- Stows the loose end of a waist band on a therapy vest, so that it can't dangle into moving joints.
- Datum: the face of the vest's front panel, which is cloth and can be sewn through.
- The loose end is webbing 40 mm wide and 1.5 thick. Its last 100 mm or so are rolled or folded up flat, and pushed in sideways.
- Staff do this with one hand at each fitting.
- It lies against clothing and is washed with the vest.
- Two on each vest, which has three waist bands, each with a loose end; 60 a year.

Folded into 20 mm lengths, 100 mm of tail makes five layers, 7.5 mm thick. The keeper is a small arch of webbing, open at both sides, with about 9.5 mm of height and 23 mm between its legs. The bundle slides in with one hand and 2 mm of height to spare. Let go, its folds spring open against the arch, and that keeps it there. On a slim wearer the tail is longer, and the rest of it stays outside.

Two keepers are one too few for three waist bands: the third loose end can still dangle into the joints, and two bundles, 15 mm thick together, don't fit one arch. Before a vest is worn it needs a third keeper of the same size. The left panel's designer is asked for a place to sew it on, 43 mm by 16 mm, between the lower two bands, past the mesh holes and next to the buckles, where the loose ends start. The gap between the two groups of holes is only 31 mm long there, and the keeper takes 43 mm. That makes three on each vest and 90 a year, where the brief counts two and 60. All three are alike, and the model below draws one of them.

It is only 16 mm wide against the band's 40, so the bundle sticks out on both sides and can be gripped to pull it out again. A 7 mm foot at each end is sewn to the panel.

Nylon webbing 1.5 mm thick holds the arch, washes with the vest and has no hard edge against clothing. A clip would add one. The blank is a plain strip about 54 mm long, hot cut by laser so that its ends are sealed against fraying.

The model, in CadQuery:

```python
"""Tail keeper."""

import math
import cadquery as cq

WEBBING_T = 1.5


def stations(t, straights, angles, radii):
    """Points and headings along the underside: the ends, and the start, middle and end of each bend."""
    x, z, heading = 0, 0, 0
    stops = [(x, z, heading)]
    for straight, angle, r in zip(straights, angles, radii):
        x += straight * math.cos(heading)
        z += straight * math.sin(heading)
        stops.append((x, z, heading))
        half = math.radians(angle) / 2
        chord = 2 * (t + r if angle > 0 else r) * math.sin(abs(half) / 2)
        for _ in range(2):
            x += chord * math.cos(heading + half / 2)
            z += chord * math.sin(heading + half / 2)
            heading += half
            stops.append((x, z, heading))
    x += straights[-1] * math.cos(heading)
    z += straights[-1] * math.sin(heading)
    return stops + [(x, z, heading)]


def trace(sketch, points):
    """Draws alternating straights and bends from the current point."""
    for i in range(1, len(points) - 1, 3):
        sketch = sketch.lineTo(*points[i]).threePointArc(points[i + 1], points[i + 2])
    return sketch.lineTo(*points[-1])


def webbing(w, straights, angles, radii):
    stops = stations(WEBBING_T, straights, angles, radii)
    under = [(x, z) for x, z, _ in stops]
    over = [(x - WEBBING_T * math.sin(a), z + WEBBING_T * math.cos(a)) for x, z, a in reversed(stops)]
    profile = trace(cq.Workplane("XZ").moveTo(*under[0]), under)
    profile = trace(profile.lineTo(*over[0]), over).close()
    return profile.extrude(w / 2, both=True).edges("|Z").fillet(1)


def tail_keeper():
    """An arch that a band's loose end is rolled into."""
    return webbing(16, [7, 3, 12, 3, 7], [80, -80, -80, 80], [1.5, 5, 5, 1.5])


result = tail_keeper()
```
